Each motor has two identical round connectors with a 38.1 mm square flange, and both flanges must be sealed against coolant mist, which makes 12,000 seals a year. Measured from the connector's centre, a 28.6 mm barrel goes down through the joint and four M3 screws sit at the corners of a 29.4 mm square. One connector stands on a deck with a round 30 mm hole, the other on a 41 mm wide pedestal whose opening is a 32 mm square with a boss round each screw, and one seal has to suit both.

The square opening is the harder case. Under the flange's edge it leaves a band only (38.1 − 32) / 2 = 3 mm wide, so the rubber has to run right to the edge. The gasket is 39 mm square, slightly more than the flange, so that a small shift in fitting does not uncover the band.

The middle hole is 29.5 mm, which clears the barrel by 0.45 mm all round and still covers the rim of the 30 mm deck hole. The screw holes are 3.2 mm, with 4.4 mm of rubber between them and the middle.

It is cut from 1 mm NBR sheet on a steel-rule die. Four M3 screws squeeze it to about 0.8 mm, enough to take up the unevenness of the faces. The shape is the same either way up and at every quarter turn, so it cannot be fitted wrongly.

The part in FreeCAD (millimetres):

```python
"""Connector gasket."""

import FreeCAD as App
import Part
from FreeCAD import Vector

GASKET_T = 1
BLOCK_R = 3.5
SHELL_HOLES = 29.4
SHELL_HOLE = 3.2
GASKET_W = 39
GASKET_HOLE = 29.5

gasket = Part.makeBox(GASKET_W, GASKET_W, GASKET_T, Vector(-GASKET_W / 2, -GASKET_W / 2, 0))
corners = [e for e in gasket.Edges if abs(e.CenterOfMass.z - GASKET_T / 2) < 1e-4]
gasket = gasket.makeFillet(BLOCK_R, corners)

holes = [Part.makeCylinder(GASKET_HOLE / 2, GASKET_T)]
for sx, sy in ((1, 1), (-1, 1), (-1, -1), (1, -1)):
    center = Vector(sx * SHELL_HOLES / 2, sy * SHELL_HOLES / 2, 0)
    holes.append(Part.makeCylinder(SHELL_HOLE / 2, GASKET_T, center))
gasket = gasket.cut(holes)

result = gasket
Part.show(result)
```
